Front support of a floor robot: this part carries the small roller and swivels freely.

Datum: the swivel axis at floor level, z up.

- Roller: 20 mm across, 14 mm wide, axle at z 10, 6 mm behind the swivel axis. It is fixed on a 3 × 20 mm steel pin that turns with it.
- Stem: 4 mm steel, with a head 7 mm across and 1.4 mm thick at its lower end. It turns in a chassis hole above z 27 and is clipped there.
- Chassis: a round recess, radius 19.5 mm at z 10 and 19.3 mm at its roof, z 27. Its underside lies at z 10; from 5 mm ahead of the swivel axis it rises forward at 30°, as the nose ramp. The fork's round rim must stay above that ramp.

The load is 4 N standing, and up to 30 N rearward at the axle when the roller hits a sill. Hair and damp are normal. The owner must take the roller out by hand to clear hair. We need 100,000 a year.

Hair decides this shape. The roller's pin snaps into two slit cheeks from below and pulls out by hand. Each slit narrows to 2.4 mm under a 3.2 mm seat, so the 3 mm pin spreads its prongs by 0.3 mm each. Over their 11.6 mm length that strains them by about 1.3 %, which PA6 takes again and again.

The cheeks are 2.8 mm thick and leave 0.3 mm at each side of the roller. A 30 N blow puts 15 N on each cheek. If the rear prong takes it all, the stress at the slit's end is 150 / 7.1 = 21 MPa.

Above them, a round cap 36.6 mm across closes the recess to a 1.1 mm gap, which keeps most hair from the stem; single hairs, 0.1 mm thick at most, can still slip through. The stem is pressed into a 3.93 mm hole, 5.5 mm long. A narrow neck, 9 mm across, bears on the recess's roof, so friction acts on a small radius. The part is moulded, with a slide for the pin's seats.

The part in build123d (millimetres):

```python
"""Caster fork."""

from functools import cache
from build123d import *

SIDES = (1, -1)  # right, left
DRAFT = 0.6
PRESS = 0.07
TRAIL = 6
CASTER_R = 10
CASTER_W = 14
FORK_R = 18.3
FORK_TOP = 27
STEM_D = 4
FORK_Z = 18.5  # the rim of the fork lies behind the nose ramp
CASTER_SEAT = 3.2  # the pin is pressed into the roller, which keeps it between the fork's cheeks
ADD = Mode.ADD
CUT = Mode.SUBTRACT
ALONG_X = Plane.YZ


def discs(diameter, *points):
    with BuildSketch(mode=Mode.PRIVATE) as sketch:
        with Locations(*(points or [(0, 0)])):
            Circle(diameter / 2)
    return sketch.sketch


def rect(x0, x1, y0, y1, radius=0):
    with BuildSketch(mode=Mode.PRIVATE) as sketch:
        with Locations(((x0 + x1) / 2, (y0 + y1) / 2)):
            RectangleRounded(abs(x1 - x0), abs(y1 - y0), radius) if radius else Rectangle(abs(x1 - x0), abs(y1 - y0))
    return sketch.sketch


def poly(*points, radius=0):
    if sum(a[0] * b[1] - b[0] * a[1] for a, b in zip(points, points[1:] + points[:1])) < 0:
        points = points[::-1]
    with BuildSketch(mode=Mode.PRIVATE) as sketch:
        Polygon(*points, align=None)
        if radius:
            fillet(sketch.vertices(), radius)
    return sketch.sketch


def mirrored(sketch):
    """A sketch and its twin on the left side."""
    return sketch + Sketch([-face.mirror(Plane.YZ) if face.mirror(Plane.YZ).normal_at().Z < 0 else face.mirror(Plane.YZ) for face in sketch.faces()])


def prism(sketch, start, end, taper=DRAFT, on=Plane.XY):
    """Solids extruded from one level to another; they narrow by the taper on their way."""
    base, way = on.offset(start), on.z_dir * (1 if end > start else -1)
    solids = extrude(base * sketch, abs(end - start), dir=way, mode=Mode.PRIVATE).solids()
    if taper:
        solids = [solid.draft([f for f in solid.faces() if abs(f.normal_at().dot(way)) < 0.01], Plane(base.origin, z_dir=way), taper) for solid in solids]
    return Part(solids)


def pad(sketch, start, end, taper=DRAFT, on=Plane.XY, mode=ADD):
    add(prism(sketch, start, end, taper, on), mode=mode)


def pocket(sketch, start, end, taper=DRAFT, on=Plane.XY):
    pad(sketch, start, end, taper, on, CUT)


def bore(diameter, points, start, end, on=Plane.XY):
    pocket(discs(diameter, *points), start, end, 0, on)


def ring(*profile, at=(0, 0), middle=90, arc=360):
    """A profile of (radius, z) revolved about an upright axis, over an arc about its middle direction."""
    face = Pos(*at) * Rot(0, 0, middle - arc / 2) * (Plane.XZ * poly(*profile))
    return revolve(face, Axis((*at, 0), (0, 0, 1)), arc, mode=Mode.PRIVATE)


def lathe(*profile, mode=ADD, **where):
    add(ring(*profile, **where), mode=mode)


@cache
def make_caster_fork():
    roof, cheek, foot = FORK_TOP - 5.5, CASTER_W / 2 + 0.3, CASTER_R - 3.5
    with BuildPart() as part:
        lathe((FORK_R, FORK_Z), (FORK_R - 0.15, roof + 1), (FORK_R - 1.2, roof + 2), (4.6, roof + 2), (4.5, FORK_TOP), (0, FORK_TOP), (0, roof), (FORK_R - 1.75, roof), (FORK_R - 1.6, FORK_Z))
        pad(mirrored(rect(cheek, cheek + 2.8, -TRAIL - 4.5, -TRAIL + 4.5)), roof, foot)
        for side in SIDES:
            pocket(poly((-TRAIL + side * 2.8, foot), (-TRAIL + side * 5, foot), (-TRAIL + side * 5, foot + 2.2)), -12, 12, 0, ALONG_X)
        # The roller's pin snaps into slit cheeks, turns in them, and pulls out by hand to clear hair
        slit = [(1.7, foot), (1.2, CASTER_R - 1.6), (1.2, CASTER_R), (0.7, CASTER_R), (0.6, roof - 1.5)]
        pocket(poly(*[(-TRAIL + y, z) for y, z in slit], *[(-TRAIL - y, z) for y, z in slit[::-1]]), -12, 12, 0, ALONG_X)
        bore(CASTER_SEAT, [(-TRAIL, CASTER_R)], -12, 12, ALONG_X)
        bore(STEM_D - PRESS, [(0, 0)], roof, FORK_TOP)
    return part.part


result = make_caster_fork()
```
